Design one half of the split plate that squeezes the packing round a blender's 100 mm shaft; two halves make a plate, and 120 halves are needed a year. With the end plate's outer face as datum, the plate presses on a plastic ring, 100.6 mm inside and 119.6 mm outside, whose end stands at 78 mm; two M10 studs, 75 mm to the left and right of the shaft's axis, reach out to 107 mm and take a lock nut each, and the bearing's housing begins at 140 mm. Purge air pushes back with 346 N on top of the packing's own resistance, the plate must never touch the turning shaft, and it has to come off with shaft, bearing and studs in place.

Both halves are the same piece, so there is one drawing and no left or right to mix up. Each has a 6.6 mm hole in one ear and an M6 thread in the other; turned half round, hole meets thread.

The parting line runs through the stud holes. With the two M6 screws out and the nuts slack, one half draws off upward and the other downward.

The bore is 104 mm, 2 mm clear of the shaft all round. The 11 mm stud holes let the plate shift only 0.5 mm, so it cannot rub. It still overlaps the plastic ring by 7.8 mm.

The outline is laser-cut from 15 mm stainless plate. That thickness leaves 4.2 mm of metal on each side of the 6.6 mm hole, which is drilled through the plate's edge. The ears are 15 mm deep from the parting line, which gives the M6 thread 15 mm of length.

The part in build123d (millimetres):

```python
"""Gland follower. One half: two are screwed together round the shaft and the studs.

Origin on the shaft's axis, in the face that presses on the plastic ring, 78 mm out from the end plate.
z points outward, y runs level along the parting line, and x points up on one half and down on the other.
"""

from build123d import *

SIDES = (-1, 1)
DOWN = (Align.CENTER, Align.CENTER, Align.MAX)
CUT = Mode.SUBTRACT
CLEAR = {3: 3.4, 4: 4.5, 5: 5.5, 6: 6.6, 8: 9, 10: 11, 12: 13.5, 16: 17.5, 20: 22, 24: 26}
SHAFT_HOLE = 104
FOLLOWER_D, FOLLOWER_W, FOLLOWER_T, FOLLOWER_EAR, FOLLOWER_SCREW_R = 144, 204, 15, 15, 93
GLAND_STUD_R = 75


def on(at, z, x=None):
    """A place whose z axis points along z."""
    return Plane(at, x_dir=x, z_dir=z).location


X = Vector(1, 0, 0)
FOLLOWER_SCREWS = [on((FOLLOWER_EAR, s * FOLLOWER_SCREW_R, FOLLOWER_T / 2), X) for s in SIDES]

with BuildPart() as p:
    with BuildSketch():
        Circle(FOLLOWER_D / 2)
        Rectangle(2 * FOLLOWER_EAR, FOLLOWER_W)
        Circle(SHAFT_HOLE / 2, mode=CUT)
        with GridLocations(1, 2 * GLAND_STUD_R, 1, 2):
            Circle(CLEAR[10] / 2, mode=CUT)
        split(bisect_by=Plane.YZ)
    extrude(amount=FOLLOWER_T)
    for at, d in zip(FOLLOWER_SCREWS, (CLEAR[6], 6)):
        with Locations(at):
            Cylinder(d / 2, FOLLOWER_EAR, align=DOWN, mode=CUT)

result = p.part
```
